The wrist of a palletizing robot swings on this shaft. Measured from the forearm's middle plane, two tapered bearings of 40 mm bore have their outer faces at 37 mm each side, with a lip seal for a 50 mm diameter just beyond each. The wrist's two cheeks stand from 52 to 100 mm, both bored 50 mm; the left one has four M6 threads on an 84 mm circle. On the right, a sleeve 50 mm across fills the bore and passes a self-locking nut's push to the bearing; the outer 4 mm of this bore are widened to 68 mm, so that the 58 mm nut clears the cheek. Grease arrives at the right end, under a cap, and must reach the space between the bearings. Either cheek can load the shaft with 12 kN. The shaft goes in from the left; 120 a year.

Bending is greatest under the middle of a bearing: 12 kN x 48.5 mm = 582 N m, or 93 MPa at 40 mm diameter. Heat-treated 42CrMo4 stands this many times over, and gives a good ground seat and thread.

A 100 mm flange, 8 mm thick, is screwed to the left cheek and stops the shaft from turning. Next comes the 50 mm part, which fills the cheek's bore and runs under the seal. It ends in a cone down to 46.4 mm, which opens the seal's lip on the way in. Its shoulder bears on the left bearing.

The rest is 40 mm, with an M40 x 1.5 thread at the end. The locknut there squeezes both bearings without pinching the cheeks. A 10 mm bore from that end and a 4 mm cross hole between the bearings carry the grease.

CAD program (CadQuery, mm):

```python
"""Wrist shaft."""

from math import radians, tan
import cadquery as cq

PLAY = 0.04                     # on the diameter of a running fit
CLEAR = {3: 3.4, 4: 4.5, 5: 5.5, 6: 6.6, 8: 9, 10: 11, 12: 13.5, 16: 17.5, 20: 22}
PIN_D = 40
COLLAR_D = 50
TAPER = (PIN_D, 68, 19)         # 32008
SEAL_LEAD = (46.4, 4)           # the cone that opens the 50 mm seal's lip, to DIN 3760: its small diameter and its length
EYE_R = 50
LOCKNUT = (58, 9, 1.5)          # KM8: outside, width, pitch
CAP_T = 8
CAP_BOLTS = (6, 4, 84)          # a bolt circle: screw size, count, pitch circle diameter
GREASE_WAY = (10, 4, 12)        # in the wrist shaft: bore, cross hole and its place
TIP_WEB = 18
CHEEK_Y = (52, 100)


def threaded_end(start, end):
    """Half section of an M40 x 1.5 end for a KM8 locknut, from its relief at start."""
    r = PIN_D / 2
    return [(r, start - 3), (r - 1.2, start - 3), (r - 1.2, start), (r, start), (r, end - 1.2), (r - 1.2, end)]


WRIST_CONE = TIP_WEB + TAPER[2]   # the cones' outer faces, either side of the arm's plane
WRIST_NUT = CHEEK_Y[1] - 1     # the nut stands proud of the cheek, for its spanner
WRIST_SHAFT_PROFILE = [(EYE_R - 1, -CHEEK_Y[1] - CAP_T), (EYE_R, 1 - CHEEK_Y[1] - CAP_T), (EYE_R, -CHEEK_Y[1]), ((COLLAR_D - PLAY) / 2, -CHEEK_Y[1]), ((COLLAR_D - PLAY) / 2, -WRIST_CONE - SEAL_LEAD[1]),
                       (SEAL_LEAD[0] / 2, -WRIST_CONE), (PIN_D / 2, -WRIST_CONE), *threaded_end(WRIST_NUT, WRIST_NUT + LOCKNUT[1] + 2)]

shaft = (
    cq.Workplane("XZ")
    .polyline([(0, WRIST_SHAFT_PROFILE[0][1]), *WRIST_SHAFT_PROFILE, (0, WRIST_SHAFT_PROFILE[-1][1])])
    .close()
    .revolve(360, (0, 0), (0, 1))
)

size, count, pcd = CAP_BOLTS
cap_holes = (
    cq.Workplane("XY", origin=(0, 0, -CHEEK_Y[1]))
    .polarArray(pcd / 2, 180 / count, 360, count)
    .circle(CLEAR[size] / 2)
    .extrude(-CAP_T)
)

# Grease passes from the cap down the shaft, and out between the bearings.
end, (bore, cross, z) = WRIST_SHAFT_PROFILE[-1][1], GREASE_WAY
grease_bore = (
    cq.Workplane("XZ")
    .polyline([(0, end), (bore / 2, end), (bore / 2, z - cross), (0, z - cross - bore / 2 / tan(radians(59)))])
    .close()
    .revolve(360, (0, 0), (0, 1))
)
cross_hole = cq.Workplane("YZ", origin=(0, 0, z)).circle(cross / 2).extrude(-PIN_D / 2 - 1)

result = shaft.cut(cap_holes).cut(grease_bore).cut(cross_hole)
```
